Two of these posts, 110 mm apart, carry the upper half of a tall service robot and the electronics inside its skirt.

Heights are from the top face of the base plate.

- Below: base plate, 5 mm, with a 9 mm hole on the post's centre line.
- Above: waist plate, 6 mm, underside at 647, with the same hole. Packing of 0.5 to 4 mm, normally 2, goes under it.
- On the sides: M6 fittings at 18 (front), 145 (outer face), and 161 and 554 (rear). Their heights must be adjustable at assembly, and cable ties will be added where they are needed.
- Bending at the foot: 38 N m per post in any direction, when someone pushes the robot until it tips.
- Dry indoor use. Forty posts a year.

Adjustable side fittings on three faces call for slots, and stock extrusion already has them. I take 30 × 30 profile with an 8 mm slot, in 6063-T6, sawn to 645 mm: 647 less the normal packing of 2.

The section modulus is about 2,100 mm³ square to the faces, but only 1,530 mm³ across the corners. So 38 N m gives 18 MPa one way and 25 MPa at worst, far below yield. Stiffness and the slots justify the size, not strength.

The profile's 6.8 mm core is the tapping size for M8, so each end only needs a thread, 23 mm deep. An M8 × 25 screw reaches 20 mm into the foot, and between 15 and 18.5 mm into the top, depending on the packing. Sawing and two threads are all the work there is; nothing is drilled from the side.

The model, in OpenSCAD:

```openscad
// Lower mast.

$fn = 96;
eps = 0.01;

WAIST_Z = 725;
BASE_Z = 70;
BASE_T = 5;
FLOOR_Z = BASE_Z + BASE_T;
MAST = 30;
MAST_LIP = 2.1;
MAST_CORE = 6.8;
MAST_THREAD = 23;
SHIM_T = 2;  // a shim on each mast is picked from 0.5 to 4 thick, to suit the measured heights of skirt and torso
MAST_SLOT = [[15 + eps, 4.1], [15 - MAST_LIP, 4.1], [15 - MAST_LIP, 8.3], [10.2, 8.3], [6, 4.1]];  // half a slot, from its mouth
MAST_HOLLOW = [[10.2, 10.2], [13.4, 10.2], [13.4, 13.4], [10.2, 13.4]];
WAIST_T = 6;
WAIST_LOW = WAIST_Z - WAIST_T / 2;
LOWER_MAST_L = WAIST_LOW - SHIM_T - FLOOR_Z;

// A cylinder from z0 to z1.
module rod(d, z0, z1) {
    translate([0, 0, min(z0, z1)])
        cylinder(d = d, h = abs(z1 - z0));
}

module quarter_turns() {
    for (a = [0, 90, 180, 270])
        rotate(a) children();
}

module mast_slot() {
    polygon(concat(
        MAST_SLOT,
        [for (i = [len(MAST_SLOT) - 1 : -1 : 0]) [MAST_SLOT[i][0], -MAST_SLOT[i][1]]]
    ));
}

module mast_profile() {
    difference() {
        // square with 1 mm corner chamfers
        hull() {
            square([MAST, MAST - 2], center = true);
            square([MAST - 2, MAST], center = true);
        }
        quarter_turns() {
            mast_slot();
            polygon(MAST_HOLLOW);
        }
        circle(d = MAST_CORE);
    }
}

difference() {
    linear_extrude(height = LOWER_MAST_L) mast_profile();

    // thread bores, one in each end
    rod(8, -eps, MAST_THREAD);
    rod(8, LOWER_MAST_L + eps, LOWER_MAST_L - MAST_THREAD);
}
```
